Each of two small grippers hangs on an upright spindle that swings 90° and back, about 400 times an hour. Design the housing for the spindle's bearings. Heights are from the underside of the plates that carry it.
- Plates: a 26.5 mm clearance hole from 0 to 10 mm, then a located 26 mm bore from 10 to 20 mm, with three M3 threads on a 32 mm circle, reached from below.
- Spindle: 12 mm, with a shoulder at −5 mm and a circlip groove at +25 mm.
- Bearings: two 6801, 12 × 21 × 5 mm, inner ring 14.9 mm across.
- A gear at +53 mm pushes sideways with up to 64 N.
- The next spindle is 52 mm away.
- 400 pieces a year; dry, indoors.

Since the gear sits above both bearings, they should stand as far apart as the spindle allows: one at each end of a 30 mm housing, 25 mm between centres. The upper one then carries 64 × 55.5 / 25 = 142 N.

The part is turned from 6061 bar and bored from both ends. Each seat is 5 mm deep and 0.01 mm under the ring's size, for a light press fit. Between them the bore narrows to 18.5 mm. That leaves a 1.25 mm shoulder for each outer ring and stays clear of the inner rings. It also lets a tube through to back the lower ring while the spindle is pressed in.

The 25.96 mm body finds its place in the upper plate's 26 mm bore. A 38 × 5 mm flange bears against the underside, with three 3.4 mm holes for long M3 screws. It leaves 14 mm to its neighbour.

The part in OpenSCAD (millimetres):

```openscad
// Bearing housing, upright; z = 0 is the flange's lower face, 5 mm below the underside of the plates.

$fn = 96;
eps = 0.01;

CLEARANCE = 3.4;  // M3
LEAD_IN = 0.5;
EDGE = 0.3;
B6801 = [12, 21, 5];  // bore, outer diameter, width
RING_FIT = 0.01;  // an outer ring is so tight in aluminium, K7
HOUSING_D = 26;
HOUSING_H = 30;
HOUSING_FLANGE = 38;
HOUSING_FLANGE_T = 5;
HOUSING_HOLES = 32;
HOUSING_BORE = 18.5;
HOUSING_ANGLES = [0, 120, 240];

module housing_profile() {
    flange = HOUSING_FLANGE / 2;
    body = (HOUSING_D - 0.04) / 2;
    seat = (B6801[1] - RING_FIT) / 2;
    bore = HOUSING_BORE / 2;
    w = B6801[2];

    polygon([
        // outside, upwards
        [flange - EDGE, 0],
        [flange, EDGE],
        [flange, HOUSING_FLANGE_T],
        [body, HOUSING_FLANGE_T],
        [body, HOUSING_H - LEAD_IN],
        [body - LEAD_IN, HOUSING_H],
        // inside, downwards: a bearing seat at each end
        [seat + EDGE, HOUSING_H],
        [seat, HOUSING_H - EDGE],
        [seat, HOUSING_H - w],
        [bore, HOUSING_H - w],
        [bore, w],
        [seat, w],
        [seat, EDGE],
        [seat + EDGE, 0]
    ]);
}

module bearing_housing() {
    difference() {
        rotate_extrude() housing_profile();

        for (a = HOUSING_ANGLES)
            rotate([0, 0, a])
                translate([HOUSING_HOLES / 2, 0, -eps])
                    cylinder(d = CLEARANCE, h = HOUSING_FLANGE_T + 2 * eps);
    }
}

bearing_housing();
```
